The front of a slim indoor robot has a channel in its middle, where a lifting arm 162 mm wide folds away. Design the body cover to the left of that channel. Ten a year, painted white.

Datum: the middle of the wheel axle; sizes run left, ahead and up. The skirt below and the cap above follow a plan line from 222 left, 31 ahead, where a side strip begins, through a corner at 217 left, 113 ahead, to the channel's edge at 82.5 left, 130.7 ahead.

The channel's back panel has its face 100 ahead up to 270 high, slopes to 66 ahead at 305, and rises to 530, where it turns back under the barrel to 40 ahead at 523.5. The skirt stands 3 mm inside the plan line and reaches 30 up inside the front, but only 15.5 within 88.5 of the middle; inside the side its edge rises from 30 up at 107 ahead to 96 at 31 ahead; the wheel's arch has an 82 mm inside and an 84.5 mm outside radius, round a tyre of 80 mm radius. A barrel of 120 mm diameter crosses at 577 up. The cap's top is at 585 plus a third of the distance ahead. Two ribs, bonded inside the outer corner at 115 and 495 up, are screwed to the frame and hold the cover. Loads are only hands and bumps.

Side, front and channel wall are three flats joined by upright corners, so the cover unfolds into one blank. I use 2.5 mm ABS, cut on a router and bent hot over a form; a laser would melt its edges and give off hydrogen cyanide. At ten a year a mould of this size would never pay.

The outer corner has an 18 mm outside radius; the one at the channel is tighter, at 5 mm. The channel wall stands 82.5 mm from the middle, 1.5 mm clear of the arm. It runs 6 mm behind the back panel's face and follows its slope, so that the panel can be bonded against it. From 510 up it runs on to 31 ahead, beside the panel's turned top.

The lower edge starts at 84 mm beside the side strip, above the wheel, and falls to 23 at the corner and 16 at the channel. On its way it passes 83 mm from the axle, 3 mm clear of the tyre. Side and front overlap the skirt; the channel wall ends 0.5 mm above it. The top edge lies 3 mm below the cap's surface on the side and the channel wall; round the outer corner it runs level, and lies up to 8.6 mm below. Arcs of 60.5 mm radius in side and channel wall clear the barrel by 0.5 mm.

The model, in CadQuery:

```python
"""Left front cover, drawn about the middle of the wheel axle: x to the left, y to the rear (so ahead is -y), z up."""

import math
import cadquery as cq

PIVOT = 577
SKIN = 2.5
HALF_DEPTH = 130
CORNER_X, CORNER_Y, CORNER_R = 217, 113, 18
FACET = 7.5  # degrees by which the front turns back toward the outer corner
SIDE_X, SIDE_Y = 222, 31  # the cover's edge beside the side strip
CHANNEL = 82.5  # half width
TOP_Z, TOP_SLOPE = 585, 1 / 3  # the top is a shallow V that falls toward the barrel
CAP_T = 3
HEM_Z, HEM_CORNER_Z, HEM_SIDE_Z = 16, 23, 84
BARREL_R = 60
BARREL_GAP = 0.5
LINER = [(-100, HEM_Z), (-100, 270), (-66, 305), (-66, 530), (-40, 523.5)]
UP = cq.Vector(0, 0, 1)


def facet_y(x):
    return CORNER_Y + (CORNER_X - x) * math.tan(math.radians(FACET))


def top_z(y, below=0):
    return TOP_Z + abs(y) * TOP_SLOPE - below


def flat(start, way, corners):
    """A flat of the sheet from start along way, with corners (distance along way, z) on its outer face."""
    plane = cq.Plane(origin=start, xDir=way, normal=way.cross(UP))
    return cq.Workplane(plane).polyline(corners).close().extrude(SKIN)


def bend(start, way, outer_r, angle, low, high):
    """A bend to the right that begins at start, where the sheet runs along way."""
    centre = start + way.cross(UP) * outer_r
    return (
        cq.Workplane(cq.Plane(origin=centre, xDir=UP.cross(way), normal=way))
        .moveTo(outer_r - SKIN, low)
        .rect(SKIN, high - low, centered=False)
        .revolve(math.degrees(angle), (0, 0), (0, -1))
    )


def make_left_front_cover():
    side = cq.Vector(SIDE_X, -SIDE_Y, 0)
    corner = cq.Vector(CORNER_X, -CORNER_Y, 0)
    inner = cq.Vector(CHANNEL, -facet_y(CHANNEL), 0)
    side_way = (corner - side).normalized()
    front_way = (inner - corner).normalized()
    inner_r = 2 * SKIN

    corner_angle = side_way.getAngle(front_way)
    inner_angle = front_way.getAngle(cq.Vector(0, 1, 0))
    corner_leg = CORNER_R * math.tan(corner_angle / 2)
    inner_leg = inner_r * math.tan(inner_angle / 2)

    side_length = (corner - side).Length - corner_leg
    front_length = (inner - corner).Length - corner_leg - inner_leg
    side_end = corner - side_way * corner_leg
    front_start = corner + front_way * corner_leg
    front_end = inner - front_way * inner_leg
    wall_y = inner.y + inner_leg

    at_side = top_z(SIDE_Y, CAP_T)
    at_corner = top_z(side_end.y, CAP_T)
    at_middle = top_z(HALF_DEPTH - 2 * SKIN, CAP_T)

    side_flat = (
        flat(side, side_way, [(0, HEM_SIDE_Z), (side_length, HEM_CORNER_Z), (side_length, at_corner), (0, at_side)])
        .moveTo(-SIDE_Y, PIVOT)
        .circle(BARREL_R + BARREL_GAP)
        .cutBlind(SKIN)
    )
    front_flat = flat(
        front_start,
        front_way,
        [(0, HEM_CORNER_Z), (front_length, HEM_Z), (front_length, at_middle), (0, at_corner)],
    )

    (low_y, _), (_, ramp_z0), (high_y, ramp_z1), (_, liner_z), _ = LINER
    lap = 2 * SKIN + 1  # the channel's wall reaches this far behind the back panel's face
    wall = (
        cq.Workplane("YZ", origin=(CHANNEL, 0, 0))
        .polyline([
            (wall_y, HEM_Z),
            (low_y + lap, HEM_Z),
            (low_y + lap, ramp_z0 - lap / 2),
            (high_y + lap, ramp_z1 - lap / 2),
            (high_y + lap, liner_z - 20),
            (-SIDE_Y, liner_z - 20),
            (-SIDE_Y, at_side),
            (wall_y, at_middle),
        ])
        .close()
        .extrude(SKIN)
        .moveTo(0, PIVOT)
        .circle(BARREL_R + BARREL_GAP)
        .cutBlind(SKIN)
    )

    return (
        side_flat
        .union(bend(side_end, side_way, CORNER_R, corner_angle, HEM_CORNER_Z, at_corner))
        .union(front_flat)
        .union(bend(front_end, front_way, inner_r, inner_angle, HEM_Z, at_middle))
        .union(wall)
    )


result = make_left_front_cover()
```
